An optical encoder in a motor needs a cup round its code disc, to keep out dust and stray light and to hold the LED. Heights are from the face of the cast base it stands on.

- The base has a 33 mm bore, free for 1.5 mm below the face, and two channels 4 mm wide and 1.8 deep, at 90° and 215°. The LED's wires use the first.
- Posts on the base leave a 35.8 mm circle free.
- The glass disc is 26 mm across, its underside at 8.3 mm. Its hub is 12 mm across, with a 15 mm flange from 7.1 mm up.
- The circuit board lies at 11 mm and must rest on the posts alone.
- The LED sits 11 mm from the axis at 90°, shining up. Its can is 4.7 mm across, its foot flange 5.4 x 0.4 mm, and it is 5.5 mm tall to the lens.
- It must be placed in angle without measuring.

Ten thousand are needed yearly.

A black moulding in glass-filled PBT blocks light and forms cup, LED socket and locating key in one shot.

The cup is 35.5 mm across, inside the posts, with walls of about 1.2 mm. It is 10.7 mm high and stops 0.3 mm short of the board, so the board rests on its posts. The floor's 13 mm hole clears the turning hub by 0.5 mm a side.

Below the floor, a 32.8 mm spigot 1.2 mm deep centres the ring in the base. A key 3.8 mm wide drops into the channel at 215° and sets the angle, and a 4 mm gap at 90° lets the LED's wires out.

The LED enters its socket from below, and its flange stops on a step at 2.6 mm. Glue keeps it there, and glue also holds the ring down on the base, since the board does not touch it. The lens then ends at 7.7 mm, 0.6 mm under the disc. The socket is 6.2 mm high and stays 0.9 mm below the hub's flange.

CAD program (FreeCAD, mm):

```python
"""Dust ring."""

import math
import FreeCAD as App
import Part
from FreeCAD import Vector

DRAFT = 0.6  # degrees, on the cup's wall
REAR_BOSS_D = 33
POST_H = 11
CHANNEL_W = 4
KEY_SLOT_ANGLE = 215
DUST_D, DUST_WALL, DUST_HOLE, DUST_SPIGOT = 35.5, 1.2, 13, 1.2
DUST_H = POST_H - 0.3  # the board bears on the posts alone
LED_R, LED_ANGLE, LED_D, LED_FLANGE_D, LED_SEAT, LED_SOCKET_H = 11, 90, 4.7, 5.4, 2.6, 6.2  # TO-46 can

ORIGIN, Z_AXIS = Vector(0, 0, 0), Vector(0, 0, 1)


def lean(height, angle):
    return height * math.tan(math.radians(angle))


def half_section(points):
    """A profile of (radius, z) points, to be revolved about Z."""
    corners = [Vector(r, 0, z) for r, z in points]
    return Part.Face(Part.makePolygon(corners + corners[:1]))


def key_outline(inset, z):
    """The key's outline at height z, on the X axis."""
    x1, x2, y = outer - 2 + inset, outer - inset, (CHANNEL_W - 0.2) / 2 - inset
    corners = [Vector(x1, -y, z), Vector(x2, -y, z), Vector(x2, y, z), Vector(x1, y, z)]
    return Part.makePolygon(corners + corners[:1])


def led_cone(radius, z, height):
    """A cone on the LED's axis, narrowing upwards by 1 degree."""
    cone = Part.makeCone(radius, radius - lean(height, 1), height, Vector(LED_R, 0, z))
    return cone.rotated(ORIGIN, Z_AXIS, LED_ANGLE)


outer, spigot, slope = DUST_D / 2, REAR_BOSS_D / 2 - 0.1, lean(DUST_H, DRAFT)
ring = half_section([
    (DUST_HOLE / 2, 0), (spigot - DUST_WALL, 0), (spigot - DUST_WALL + 0.1, -DUST_SPIGOT), (spigot - 0.1, -DUST_SPIGOT), (spigot, 0), (outer, 0),
    (outer - slope, DUST_H), (outer - DUST_WALL, DUST_H), (outer - DUST_WALL - slope, DUST_WALL), (DUST_HOLE / 2, DUST_WALL),
]).revolve(ORIGIN, Z_AXIS, 360)

# key
key = Part.makeLoft([key_outline(lean(DUST_SPIGOT, 3), -DUST_SPIGOT), key_outline(0, 0)], True, True)
ring = ring.fuse(key.rotated(ORIGIN, Z_AXIS, KEY_SLOT_ANGLE)).removeSplitter()

# gap for the LED's wires
gap = Part.makeBox(4, CHANNEL_W, DUST_SPIGOT, Vector(spigot - 2, -CHANNEL_W / 2, -DUST_SPIGOT))
ring = ring.cut(gap.rotated(ORIGIN, Z_AXIS, LED_ANGLE))

# the LED's socket
ring = ring.fuse(led_cone(LED_FLANGE_D / 2 + DUST_WALL, DUST_WALL, LED_SOCKET_H - DUST_WALL)).removeSplitter()
ring = ring.cut(led_cone(LED_FLANGE_D / 2 + 0.15, 0, LED_SEAT))
ring = ring.cut(led_cone(LED_D / 2 + 0.1, LED_SEAT, LED_SOCKET_H - LED_SEAT))

result = ring.removeSplitter()
Part.show(result)
```
